- Closes the back, away from the paper, of one curved finger of a forklift's roll clamp.
- The finger has two parallel ribs, each 15 mm thick, with their outer faces 235 mm apart. Datum: the ribs' back edges, convex arcs of 686 mm radius, to be covered over 709 mm from the pad end to the root.
- The opposite side of the finger is closed by an 8 mm plate. Over all, the finger is about 100 mm deep at the root.
- Gripping pushes the pad outward with 17 kN per finger. At the root end that bends the finger with 10.5 kN·m and puts this side in compression.
- The finger slides between standing rolls, so its back must not catch or tear paper.
- Two fingers a truck, 600 a year.

Paper decides the outside and bending decides the thickness. A single rolled plate gives a smooth back with no joint across the finger between its two ends. It is S235, 8 mm thick, cut flat and rolled to an outside radius of about 694 mm, then welded to both ribs.

The plate is the full 235 mm wide, so it covers the ribs' edges and ends flush with their outer faces. Set between the ribs it would be 30 mm narrower and leave two joints for the paper to rub on.

With square edges the plate would miss the need for a back that spares the paper: the one across the pad end meets the paper as the finger slides in. So its four outer edges are rounded to 3 mm before it is welded on. Past both ends the ribs run on flush with the plate's back; there the weld fills the rounding over each rib's 15 mm, and is ground smooth.

At the root, 10.5 kN·m over about 92 mm between the two plates' middles is 114 kN. Spread over 235 × 8 mm, that is 61 MPa, even with no help from the ribs. The free width between the ribs is 205 mm, only 26 times the thickness, so the plate does not buckle before it yields.

CAD program (CadQuery, mm):

```python
"""Long outer skin.

Drawn where it stands on the truck: x to the driver's right from the truck's middle, y forward from the drive axle,
z across the finger from the middle of its width. The ribs' back edges lie on the plate's inner arc, about (-30, 1184).
"""

import math
import cadquery as cq

FINGER = (105, 340)
ARM_SKIN_T = 8
EDGE_R = 3  # round the outer face, which slides along paper
FINGER_H = FINGER[1] - FINGER[0]
LONG_PAD = (590, 1455)
PAD_T = 15
PAD_OFFSET = 25
PAD_R = 650
FACING_T = 6
PAD_TURN = 18
LONG_OUTSIDE = [(30, 717), (400, 748), (700, 762)]


def polar(r, angle, about=(0, 0)):
    return about[0] + r * math.cos(math.radians(angle)), about[1] + r * math.sin(math.radians(angle))


def heading(a, b):
    return math.degrees(math.atan2(b[1] - a[1], b[0] - a[0]))


def arc_centre(points):
    arc = cq.Edge.makeThreePointArc(*(cq.Vector(*p) for p in points))
    return arc.arcCenter().toTuple()[:2], arc.radius()


PAD_BACK = PAD_R + FACING_T + PAD_T
PAD_REACH = PAD_BACK + PAD_OFFSET


def on_finger(run, r):
    return polar(r, PAD_TURN - math.degrees(run / PAD_REACH), polar(-PAD_REACH, PAD_TURN, LONG_PAD))


OUTER_ARC = arc_centre([on_finger(*p) for p in LONG_OUTSIDE])


def on_skin(arc, run, depth=0):
    """A point on a long finger's inner or outer face, or so far out from that face's centre."""
    centre, radius = arc
    return polar(radius + depth, heading(centre, on_finger(run, PAD_REACH)), centre)


start, end = LONG_OUTSIDE[0][0], LONG_OUTSIDE[2][0]
middle = (start + end) / 2

skin = (
    cq.Workplane("XY")
    .moveTo(*on_skin(OUTER_ARC, start))
    .threePointArc(on_skin(OUTER_ARC, middle), on_skin(OUTER_ARC, end))
    .lineTo(*on_skin(OUTER_ARC, end, -ARM_SKIN_T))
    .threePointArc(on_skin(OUTER_ARC, middle, -ARM_SKIN_T), on_skin(OUTER_ARC, start, -ARM_SKIN_T))
    .close()
    .extrude(FINGER_H / 2, both=True)
)
# the outer face is the largest
skin = skin.faces().sort(lambda f: f.Area()).last().edges().fillet(EDGE_R)

result = skin
```
